- Bearing plate on the right side of a tracked pool cleaner. It holds wheels and gearing in line and keeps the track from wandering inward.
- Datum: the front axle in the plane of the chassis bosses' tips, which stand about 9 mm out from the chassis's side; positions are (rearward, up) in mm.
- Front wheel: turns on a loose bush, from 3.5 to 42.5 mm out. Its bore narrows outward from 26.15 to 25.2 mm.
- Retaining disc: its spigot, 19.6 mm, enters the axle and seats 22 mm out, under a 4.2 mm screw.
- Drive housing's nose: 21.3 mm across, at (30.5, 25.9). Its pinion meshes with the front wheel.
- Rear wheel's bush, 25 mm, at (349.2, -28); brush pivot, 24.6 mm, at (-23.4, -32.5), held by a 2.9 mm screw through its ear at (-5.1, -39.4). Both are 9.5 mm long.
- Chassis bosses, 8.8 mm: (10, 33), (45, -30), (91, 37), (279, -43), (279, 5), (139.6, -11.2), (231.3, -18.5).
- Track: radius 75 mm in front, 47 mm behind. Its inner teeth lie 6.7 to 11.2 mm inside the tread and start 11.5 mm out.
- Load: 200 N on the front wheel, 27 mm out.
- Pool water. 20,000 a year.

The gear centres matter most here, so one moulding carries both the front axle and the seat for the drive's nose. Tolerances of the chassis then shift the mesh by no more than 0.15 mm, half the seat's play. The seat has 0.3 mm of play and a lead-in, because the nose enters it blind.

ABS is strong enough for the axle, and a pad thickens the plate round its foot. The axle is a tube of 26 mm outside and about 20 mm inside, and 200 N at 23.5 mm from its root gives 4 MPa. A boss inside it takes the screw that retains the wheel. Lugs at its foot stop the bush from turning.

The same 4,700 N mm bends a plain 3.5 mm plate at the tube's edge to 3 × 4,700 / (π × 13 × 3.5²) = 28 MPa, about twice the 15 MPa or so that ABS bears again and again, and tilts the axle by about a degree. So the plate has a pad on its back round the axle, 2 mm thick and 54 mm across. The stress is then 3 × 4,700 / (π × 13 × 5.5²) = 11 MPa at the tube's edge and 3 × 4,700 / (π × 27 × 3.5²) = 14 MPa at the pad's, and the tilt is about half a degree. The price is a longer moulding cycle, as 5.5 mm of ABS takes about 2.5 times as long to cool as 3.5 mm. The pad is cut away within 15.5 mm of the brush pivot's centre, because a ring on the brush's end, 29 mm across, runs against the plate's back there. The rest of the brush's end then still clears the pad by 1 mm. The cut comes within 24.5 mm of the axle's centre, where the stress is 3 × 4,700 / (π × 24.5 × 3.5²) = 15 MPa, and the wall of the pivot's seat stiffens the plate just beyond it.

Outside the pad, the plate is 3.5 mm thick, and it follows the track's outline. Its edge turns outward into a rim 9.5 mm high, which stiffens it and stands opposite the ends of the track's teeth, 2 mm away. The seats for bush and pivot are as deep as the rim and have keyways. The pivot's keyway stays empty, as a screw holds the pivot.

On the back, shallow sockets fit over the chassis bosses, so these locate the frame and the screws only clamp it.

The part in build123d (millimetres):

```python
"""Right frame. The finished part lies with x to the rear, y down and z outward from the brief's datum; side_frame() has y up.
The y and z of axles and screws in the constants are the robot's: to the rear, and up from the floor."""

from functools import cache
from math import asin, atan, cos, degrees, hypot, pi, radians, sin, tan
from build123d import *

WALL = 2.5
DRAFT = 0.7
LEAN = tan(radians(DRAFT))
FINE = 0.01  # draft of bores, journals and teeth
LEAD = 0.6  # lead-in chamfers
SMALL = 2.9
MEDIUM = 3.5
LARGE = 4.2
PILOT = {SMALL: 2.3, MEDIUM: 2.8, LARGE: 3.3}
BOSS = {SMALL: 6.4, MEDIUM: 7.4, LARGE: 8.8}
CLEAR = {SMALL: 3.3, MEDIUM: 3.9, LARGE: 4.6}
FRONT_R, REAR_R = 75, 47  # over the tread
FRONT_Y = -161
TREAD = 3.5
BELT = 3.2
FRONT_COGS = 40
TRACK_COGS = 96
PITCH_IN = TREAD + BELT / 2
COG_PITCH = 2 * pi * (FRONT_R - PITCH_IN) / FRONT_COGS
SLOPE = radians(4.58)  # of the line between the axles
WHEELBASE = (TRACK_COGS * COG_PITCH - (FRONT_R - PITCH_IN) * (pi + 2 * SLOPE) - (REAR_R - PITCH_IN) * (pi - 2 * SLOPE)) / 2
SPAN = hypot(WHEELBASE, FRONT_R - REAR_R)
REAR_AXLE = (FRONT_Y + WHEELBASE, REAR_R)
AXLE_D = 26
RUN = 0.3
BUSH_D = 25
BUSH_L = 9.5
KEY_W, KEY_H = 3, 2.3  # lugs that keep bushes and discs from turning
MODULE = 2
PINION_TEETH = 12
RING_TEETH = 52
MESH = MODULE * (RING_TEETH - PINION_TEETH) / 2
DRIVE_ANGLE = 5 * 360 / FRONT_COGS - degrees(SLOPE)
ROLLER_ANGLE = DRIVE_ANGLE + 28 * 360 / RING_TEETH
DRIVE_AXLE, ROLLER_AXLE = ((FRONT_Y + MESH * cos(radians(a)), FRONT_R + MESH * sin(radians(a))) for a in (DRIVE_ANGLE, ROLLER_ANGLE))
PIN_EAR, PIN_ANGLE = 19.5, ROLLER_ANGLE + 105  # the brush pivot's screw
FRAME_X, FRAME_T, SHIELD_IN = 148, 3.5, 7  # the frame's rim guides the cogs on the inner side
FRAME_SCREWS = [(-151, 108), (-116, 45), (-70, 112), (118, 32), (118, 80)]  # y, z; the first two hold the front axle square against track and gear
GUIDE_SCREWS = (140, 232)
AXLE_BOSS_H, DISC_X = 22, 190.5
PAD_D, PAD_T, PAD_CUT_D = 54, 2, 31  # the pad behind the axle's foot, and its cut round the brush pivot
PORT_X = 122
CAP_NOSE_D = 21.8
NOSE_SEAT_D, NOSE_LEAD = CAP_NOSE_D - 2 * FINE * (FRAME_X - PORT_X - 1) + RUN, 1  # the side frame's bore for the drive housing's nose


def polar(r, angle):
    return r * cos(radians(angle)), r * sin(radians(angle))


def peg(d, z0, z1, at=(0, 0), lean=LEAN):
    """A round boss or core pin: d across at z0, drafted toward z1."""
    plane = Plane((*at, z0), x_dir=(1, 0, 0), z_dir=(0, 0, 1 if z1 > z0 else -1))
    h = abs(z1 - z0)
    return Solid.make_cone(d / 2, d / 2 - lean * h, h, plane) if lean else Solid.make_cylinder(d / 2, h, plane)


def post(d, z0, z1, at=(0, 0)):
    """A boss that is d across at its tip z0 and grows toward its root z1."""
    return peg(d, z0, z1, at, -LEAN)


def pilot(size, mouth, end, at=(0, 0)):
    """The cored hole for a thread-forming screw, at its size half way down."""
    return peg(PILOT[size] + FINE * abs(end - mouth), mouth, end, at, FINE)


def mouth(d, z, way, at=(0, 0), lead=LEAD):
    """The lead-in of a bore of d that opens at z and runs on toward way."""
    return Pos(*at, z) * turned([(0, 0), (d / 2 + lead, 0), (d / 2 - 0.2, way * (lead + 0.2)), (0, way * (lead + 0.2))])


def block(x0, x1, y0, y1, z0, z1):
    return Solid.make_box(abs(x1 - x0), abs(y1 - y0), abs(z1 - z0), Plane((min(x0, x1), min(y0, y1), min(z0, z1))))


def turned(profile):
    """A profile of (r, z), revolved about z."""
    return Solid.revolve(Face(Wire.make_polygon([(r, 0, z) for r, z in profile])), 360, Axis.Z)


def drafted(wire, z0, z1, lean):
    """An outline that lies at z0, drawn to z1 with draft."""
    face, way = Face(wire), Vector(0, 0, z1 - z0)
    if face.normal_at().Z * way.Z < 0:
        face = -face
    return Solid.extrude_taper(face, way, degrees(atan(lean))) if lean else Solid.extrude(face, way)


def faceted(*rings):
    """A solid of flat faces through rings of corners."""
    sides = [(a[k - 1], a[k], b[k], b[k - 1]) for a, b in zip(rings, rings[1:]) for k in range(len(a))]
    return Solid(Shell([Face(Wire.make_polygon(corners)) for corners in (rings[0], *sides, rings[-1])]))


def inside(outline, k, z):
    """The corners of a convex outline, each side moved in by k."""
    points = [Vector(x, y, z) for x, y in outline]
    corners = []
    for a, b, c in zip(points[-1:] + points, points, points[1:] + points[:1]):
        u, v = (a - b).normalized(), (c - b).normalized()
        corners.append(b + (u + v) * (k / u.cross(v).length))
    return corners


def tapered(outline, z0, z1, lean=LEAN, back=None):
    """A convex outline of (x, y) at z0, drafted toward z1, and the other way toward back."""
    levels = (z0, z1) if back is None else (back, z0, z1)
    return faceted(*[inside(outline, lean * abs(z - z0), z) for z in levels])


def on_axle_line(u):
    """y, z of the point u behind the front axle, on the line between the axles."""
    return FRONT_Y + u * cos(SLOPE), FRONT_R - u * sin(SLOPE)


def side_bosses():
    return FRAME_SCREWS + [on_axle_line(u) for u in GUIDE_SCREWS]


ALONG = Rot(0, 0, -degrees(SLOPE))  # from the line between the axles to the level


def from_front(point):
    return point[0] - FRONT_Y, point[1] - FRONT_R


def teardrop(z, inset, short=0):
    """The track's outline made smaller by inset, with the rear axle on +x; short draws both ends in."""
    big, small, (nx, ny) = FRONT_R - inset, REAR_R - inset, ((FRONT_R - REAR_R) / (SPAN - 2 * short), cos(asin((FRONT_R - REAR_R) / (SPAN - 2 * short))))
    front, rear = short, SPAN - short
    a, b, c, d = (front + big * nx, big * ny, z), (front + big * nx, -big * ny, z), (rear + small * nx, -small * ny, z), (rear + small * nx, small * ny, z)
    return Wire([Edge.make_three_point_arc(a, (front - big, 0, z), b), Edge.make_line(b, c), Edge.make_three_point_arc(c, (rear + small, 0, z), d), Edge.make_line(d, a)])


def dish(inset, z0, z1, lean=LEAN, short=0):
    return drafted(teardrop(z0, inset, short), z0, z1, lean)


def keyway(x0, x1, z0, z1):
    return block(x0, x1, -KEY_W / 2 - 0.15, KEY_W / 2 + 0.15, z0, z1)


def pin_screw():
    return [at + step for at, step in zip(ROLLER_AXLE, polar(PIN_EAR, PIN_ANGLE))]


@cache
def side_frame():
    """Wheel shield and bearing plate of the left side."""
    nose, *seats = [from_front(p) for p in (DRIVE_AXLE, ROLLER_AXLE, REAR_AXLE)]
    screws = [from_front(p) for p in side_bosses()]
    top = DISC_X - FRAME_X - 1
    with BuildPart() as part:
        add(ALONG * dish(SHIELD_IN, BUSH_L, 0))
        fillet(part.edges().group_by(Axis.Z)[0], 2)
        add(ALONG * dish(SHIELD_IN + WALL, BUSH_L + 1, FRAME_T), mode=Mode.SUBTRACT)
        # Axle with its screw boss and lugs, bush seats, stiffening ribs and sockets for the chassis
        add([post(BUSH_D + 4.6, BUSH_L, 1, p) for p in seats] + [post(NOSE_SEAT_D + 4.6, BUSH_L, 1, nose), peg(AXLE_D, FRAME_T, top)])
        add([ALONG * tapered([(u - 0.9, -h), (u + 0.9, -h), (u + 0.9, h), (u - 0.9, h)], 1, BUSH_L - 1) for u, h in ((u, FRONT_R - SHIELD_IN - 1.3 - u * sin(SLOPE)) for u in (72, 300))])
        add([block(-17, 17, -KEY_W / 2, KEY_W / 2, 1, FRAME_T + KEY_H), post(BOSS[SMALL], BUSH_L, 1, from_front(pin_screw()))])
        add(post(AXLE_D - 5.8, FRAME_T, top + 1), mode=Mode.SUBTRACT)
        # The pad thickens the plate against the axle's moment; a ring on the brush's end runs in its cut
        add(peg(PAD_D, 1, -PAD_T) - post(PAD_CUT_D, 0, -PAD_T - 1, seats[0]))
        add([post(BOSS[LARGE], AXLE_BOSS_H, 1)] + [peg(13, 1, -2, p) for p in screws])
        add([pilot(LARGE, AXLE_BOSS_H, FRAME_T), pilot(SMALL, BUSH_L, 0.9, from_front(pin_screw()))], mode=Mode.SUBTRACT)
        # The drive housing's nose is seated beside the axle, so that this one piece holds the pinion in mesh with the ring gear
        add([peg(NOSE_SEAT_D, 0, BUSH_L, nose, FINE), mouth(NOSE_SEAT_D, 0, 1, nose, NOSE_LEAD)], mode=Mode.SUBTRACT)
        add([peg(BUSH_D, BUSH_L, 0, p, FINE) for p in seats] + [Pos(*p) * keyway(0, BUSH_D / 2 + 2.8, BUSH_L - KEY_H - 0.3, BUSH_L) for p in seats], mode=Mode.SUBTRACT)
        add([s for p in screws for s in (post(BOSS[LARGE] + 0.3, 0, -3, p), post(CLEAR[LARGE], FRAME_T, -1, p))], mode=Mode.SUBTRACT)
    return part.part


result = mirror(side_frame(), Plane.XZ)
```
